- Job: the core of a tiny servo. It holds motor, angle sensor and gear pins in line between two covers.
- Datum: centre of the lower seam, Z up, X toward the output. The upper seam is at Z 6.1; both covers are 13.5 x 6.2 mm there.
- Motor: Ø4, axis (-4.15, 0), front face at Z 3.2. Its Ø1.5 pinion goes in with it from below.
- Potentiometer: Ø4.7 x 1.9, axis (3.8, 0), rim at Z 3.2, with a tab 0.8 wide at 150°, which reaches 2.75 from the axis, and a Ø0.6 shaft upward.
- Control board: 5.06 wide and 0.6 thick, X -1.9 to 6.1, top at Z -0.05. Ledges on this part and the lower cover hold its long edges, at X -1.4 to -0.9 and 5.0 to 5.7.
- Pins: Ø0.5 at (-2.11, -0.70) and Ø0.6 at (0.80, 0.04), placed within 0.025.
- Gear undersides: Z 4.3 on both pins, 5.1 on the output axis, where a push on the servo's horn comes down. The Ø0.6 pin's lowest wheel is Ø4.9 x 0.5, the output axis's Ø4.7 x 0.65.
- Ø0.8 screws pass at (6, 2.3) and (-6, -2.3); the covers locate at the other corners, by hexagonal pegs 1.4 long, 0.62 over the flats and 0.72 over the corners.
- A lead of three Ø0.6 cores leaves through the lower cover's end slot and gets pulled. It slopes down at 40° over the floor's edge at X 6.12, Z -3.2. The slot is 2.1 wide at the outer face and widens inward at 35° a side.
- Greased, -10 to 50 °C. 300,000 a year.

Motor, potentiometer and the lower ends of both pins sit in one moulding, so their centre distances there depend on one tool. It is PA6, which fills 0.5 mm walls, and every hole lies along the draw, so no slide is needed.

A 0.7 mm deck separates the gears from the motor and potentiometer. Each of these presses into a pocket with four small crush ribs, which take up size scatter. A tapered slot holds the potentiometer's tab against turning.

The Ø0.5 pin stands over the motor's edge, so its blind hole is only 0.8 mm deep and stops 0.25 mm above the can. The other pin falls between the two pockets and gets 2.2 mm. Bosses round the pins carry their gears. A cradle on the output axis carries the third gear, cut away on one side to let the neighbouring wheel pass.

A dovetailed tongue reaches down into the lower cover's slot. Its slanted foot pinches the lead, and its shape stops the lead from pushing it outward.

The model, in CadQuery:

```python
"""Middle case. Z counts from the servo's base, 3.8 under the lower seam."""

import math
import cadquery as cq

LENGTH, WIDTH = 13.5, 6.2
LOWER_SEAM = 3.8
UPPER_SEAM = 9.9
WALL, FLOOR = 0.5, 0.6
DRAFT = 0.5
CORNER_R = 0.3
SEAM_BREAK = 0.06
POST_X, POST_Y, POST_R = 6.0, 2.3, 0.8  # corner posts
POSTS = [(sx * POST_X, sy * POST_Y) for sx in (1, -1) for sy in (1, -1)]
TOP_SCREW, BASE_SCREW = (POST_X, POST_Y), (-POST_X, -POST_Y)  # each ties all three sections
PEGS = [(-POST_X, POST_Y), (POST_X, -POST_Y)]  # on both covers, at the other two corners
PILOT_D = 0.64
SCREW_HOLE_D = 0.85
LEAD_IN = 0.1
PLAY, CLEAR = 0.03, 0.15  # between parts that don't run, and round each wheel
BORE_PLAY = 0.02
END_PLAY = 0.04
CRUSH, CRUSH_RIB_R = 0.04, 0.2  # ribs and corners that yield as a piece is pressed in
VAULT_W = 4.8
DECK_UNDER, DECK, SEATS = 7.0, 7.7, 5.2
PINION_HOLE_D, CORING_X = 1.7, (-2.2, 2.1)
THRUST_D, BOSS_FOOT_D, CRADLE_D, CRADLE_FLAT = (0.9, 1.2), 1.6, 1.7, 0.2  # under the first, second and third gear
LEDGES = [(-1.4, -0.9), (5.0, 5.7)]
LEDGE_Y = 2.2
SLOT_W, SLOT_X, TONGUE_END = 2.1, 6.12, 0.95
TONGUE_X, DOVETAIL, PINCH = (6.22, 6.68), 35, 0.46  # the lead is squeezed by about a quarter
STAGES = [(0.12, 10, 26, 0.85, 0.65), (0.15, 9, 31, 0.8, 0.5), (0.15, 10, 30, 0.75, 0.65), (0.2, 8, 22, 0.75, 1.3), (0.2, 8, 22, 0.7, 2.75)]
LOWEST_WHEEL = 8.1
LAYER_GAP = 0.3
CENTRES = [m * (pinion + wheel) / 2 for m, pinion, wheel, _, _ in STAGES]
LAYERS = [LOWEST_WHEEL + sum(stage[4] + LAYER_GAP for stage in STAGES[1:k]) for k in (2, 1, 2, 3, 4)]
PIN_DS = (0.5, 0.6)
PIN_FLOORS = (7.25, 5.85)
PIN_PRESS = 0.03
MOTOR_AT, OUTPUT_AT, FIRST_PIN_Y = (-4.15, 0), (3.8, 0), -0.7
MOTOR_D = 4.0
POT_D = 4.7
POT_TAB = (2.75, 0.8)
POT_TAB_WAY = 150
POT_SHAFT_D = 0.6
EXIT_ANGLE = 50


def polar(radius, degrees, centre=(0, 0)):
    return centre[0] + radius * math.cos(math.radians(degrees)), centre[1] + radius * math.sin(math.radians(degrees))


def bearing(a, b):
    return math.degrees(math.atan2(b[1] - a[1], b[0] - a[0]))


def onward(centre, distance, y):
    """The axis at that centre distance toward the output, on the line Y = y."""
    return centre[0] + math.sqrt(distance ** 2 - (y - centre[1]) ** 2), y


def between(a, to_a, b, to_b):
    """The axis that has both centre distances, on the +Y side."""
    span = math.dist(a, b)
    return polar(to_a, bearing(a, b) + math.degrees(math.acos((to_a ** 2 + span ** 2 - to_b ** 2) / (2 * to_a * span))), a)


FIRST_PIN = onward(MOTOR_AT, CENTRES[0], FIRST_PIN_Y)
MIDDLE_PIN = between(FIRST_PIN, CENTRES[1], OUTPUT_AT, CENTRES[2])
PINS = [FIRST_PIN, MIDDLE_PIN]
AXES = [MOTOR_AT, FIRST_PIN, MIDDLE_PIN, OUTPUT_AT, MIDDLE_PIN, OUTPUT_AT]


def level(z):
    return cq.Workplane("XY", origin=(0, 0, z))


def hanging(z):
    """A workplane that faces down; its y runs along -Y."""
    return cq.Workplane(cq.Plane((0, 0, z), (1, 0, 0), (0, 0, -1)))


def wheel_radius(stage):
    module, _, count, addendum, _ = STAGES[stage]
    return module * (count / 2 + addendum)


def room(x0=WALL - LENGTH / 2, x1=LENGTH / 2 - WALL, width=WIDTH - 2 * WALL, post=POST_R):
    """The inside of a case section, between its walls and corner posts."""
    return (
        cq.Sketch()
        .push([((x0 + x1) / 2, 0)])
        .rect(x1 - x0, width)
        .push(POSTS)
        .circle(post, mode="s")
        .reset()
        .clean()
    )


def seat(centre, d, between_ribs=0):
    """A round pocket whose four ribs grip a can of that diameter."""
    ribs = [polar(d / 2 - CRUSH + CRUSH_RIB_R, between_ribs + 45 + 90 * k, centre) for k in range(4)]
    return (
        cq.Sketch()
        .push([centre])
        .circle(d / 2 + CRUSH)
        .push(ribs)
        .circle(CRUSH_RIB_R, mode="s")
        .reset()
    )


def ledges():
    plan = cq.Sketch()
    for x0, x1 in LEDGES:
        plan = plan.push([((x0 + x1) / 2, side * (LEDGE_Y + WALL / 2)) for side in (1, -1)]).rect(x1 - x0, WALL).reset()
    return plan


def dovetail(x0, x1, less=0.0):
    """The lead's slot and its tongue widen inward, so that the lead can't push the tongue out."""
    inner, outer = (SLOT_W / 2 - less + (LENGTH / 2 - x) * math.tan(math.radians(DOVETAIL)) for x in (x0, x1))
    return [(x0, -inner), (x1, -outer), (x1, outer), (x0, inner)]


case = (
    hanging(UPPER_SEAM)
    .placeSketch(cq.Sketch().rect(LENGTH, WIDTH).vertices().fillet(CORNER_R).reset())
    .extrude(UPPER_SEAM - LOWER_SEAM, taper=DRAFT)
    .faces("|Z")
    .edges()
    .chamfer(SEAM_BREAK)
)

# Gear deck, with a boss round each pin
case = case.cut(hanging(UPPER_SEAM).placeSketch(room()).extrude(UPPER_SEAM - DECK, taper=DRAFT))
for stage in (1, 2):  # the walls are eased beside the second and the third wheel
    case = case.cut(
        level(LAYERS[stage] - LAYER_GAP)
        .pushPoints([AXES[stage + 1]])
        .circle(wheel_radius(stage) + CLEAR)
        .extrude(UPPER_SEAM)
    )
boss_top = LOWEST_WHEEL - END_PLAY
for pin, d in zip(PINS, THRUST_D):
    case = case.union(
        cq.Workplane(obj=cq.Solid.makeCone(BOSS_FOOT_D / 2, d / 2, boss_top - DECK, cq.Vector(*pin, DECK)))
    )

# The cradle under the third gear is open toward the second wheel; it takes the push on the horn
cradle = (
    cq.Sketch()
    .push([OUTPUT_AT])
    .circle(CRADLE_D / 2)
    .push([(OUTPUT_AT[0] - CRADLE_FLAT - CRADLE_D / 2, OUTPUT_AT[1])])
    .rect(CRADLE_D, CRADLE_D, mode="s")
    .reset()
)
case = case.union(level(DECK).placeSketch(cradle).extrude(LAYERS[2] - END_PLAY - DECK))

# Board room, and over it the seats of motor and potentiometer; the ledges run up to the deck
board_room = room(x1=TONGUE_X[0], width=WIDTH - 2 * WALL - LEAD_IN)
case = case.cut(level(LOWER_SEAM).placeSketch(board_room).extrude(SEATS - LOWER_SEAM, taper=DRAFT))
case = case.union(level(LOWER_SEAM).placeSketch(ledges()).extrude(SEATS - LOWER_SEAM))

seat_depth = DECK_UNDER - SEATS
pot_tab = cq.Plane((*OUTPUT_AT, SEATS), (*polar(1, POT_TAB_WAY), 0), (0, 0, 1))
coring = (
    level(SEATS)
    .moveTo(sum(CORING_X) / 2, 0)
    .rect(CORING_X[1] - CORING_X[0], VAULT_W + LEAD_IN)
    .extrude(seat_depth)
    .cut(level(SEATS).placeSketch(ledges()).extrude(seat_depth))
    .cut(level(SEATS).pushPoints([MOTOR_AT]).circle(MOTOR_D / 2 + WALL).extrude(seat_depth))
    .cut(level(SEATS).pushPoints([MIDDLE_PIN]).circle(BOSS_FOOT_D / 2).extrude(seat_depth))
    .cut(level(SEATS).pushPoints([OUTPUT_AT]).circle(POT_D / 2 + WALL).extrude(seat_depth))
    .cut(
        cq.Workplane(pot_tab)
        .rect(POT_TAB[0] + WALL, POT_TAB[1] + 2 * WALL, centered=(False, True))
        .extrude(seat_depth)
    )
)
case = (
    case.cut(coring)
    .cut(level(SEATS).placeSketch(seat(MOTOR_AT, MOTOR_D)).extrude(seat_depth))
    .cut(level(SEATS).placeSketch(seat(OUTPUT_AT, POT_D, POT_TAB_WAY)).extrude(seat_depth))
)

# The slot for the potentiometer's tab narrows to the tab's own width
case = case.cut(
    cq.Workplane(pot_tab)
    .rect(POT_TAB[0] + 2 * LEAD_IN, POT_TAB[1] + 2 * LEAD_IN, centered=(False, True))
    .extrude(seat_depth, taper=math.degrees(math.atan2(LEAD_IN, seat_depth)))
)
for centre, d in ((MOTOR_AT, MOTOR_D), (OUTPUT_AT, POT_D)):
    case = case.cut(
        level(LOWER_SEAM).pushPoints([centre]).circle(d / 2 + CRUSH).extrude(SEATS - LOWER_SEAM)
    ).cut(
        cq.Workplane(obj=cq.Solid.makeCone(d / 2 + CRUSH, d / 2 - 2 * CRUSH, 4 * LEAD_IN, cq.Vector(*centre, SEATS)))
    )

# Holes in the deck
case = (
    case.copyWorkplane(level(UPPER_SEAM))
    .pushPoints([MOTOR_AT])
    .hole(PINION_HOLE_D)
    .pushPoints([OUTPUT_AT])
    .hole(POT_SHAFT_D + BORE_PLAY)
)
case = case.cut(
    cq.Workplane(
        obj=cq.Solid.makeCone(POT_SHAFT_D / 2 + LEAD_IN, POT_SHAFT_D / 2, LEAD_IN, cq.Vector(*OUTPUT_AT, DECK_UNDER))
    )
)
for pin, d, floor in zip(PINS, PIN_DS, PIN_FLOORS):
    case = case.cut(
        level(floor).pushPoints([pin]).circle((d - PIN_PRESS) / 2).extrude(boss_top - floor)
    ).cut(
        cq.Workplane(
            obj=cq.Solid.makeCone(d / 2 - LEAD_IN / 2, d / 2 + LEAD_IN / 2, LEAD_IN, cq.Vector(*pin, boss_top - LEAD_IN))
        )
    )

# The screws pass through two corners, the pegs grip in the other two
case = (
    case.copyWorkplane(level(UPPER_SEAM))
    .pushPoints([TOP_SCREW, BASE_SCREW])
    .hole(SCREW_HOLE_D)
    .pushPoints(PEGS)
    .hole(PILOT_D)
)

# The tongue closes the slot in the bottom case; its slanted foot pinches the lead against the slot's edge
case = case.union(
    hanging(LOWER_SEAM + SEAM_BREAK)
    .polyline(dovetail(*TONGUE_X, PLAY))
    .close()
    .extrude(LOWER_SEAM + SEAM_BREAK - TONGUE_END, taper=DRAFT)
)
foot_x, foot_z = polar(PINCH, EXIT_ANGLE, (SLOT_X, FLOOR))
slant_x, slant_z = polar(1, EXIT_ANGLE - 90)
case = case.cut(
    cq.Workplane(cq.Plane((foot_x, 0, foot_z), (slant_x, 0, slant_z), (0, -1, 0)))
    .moveTo(0, -SLOT_W / 2)
    .rect(2 * SLOT_W, SLOT_W)
    .extrude(SLOT_W, both=True)
)

result = case
```
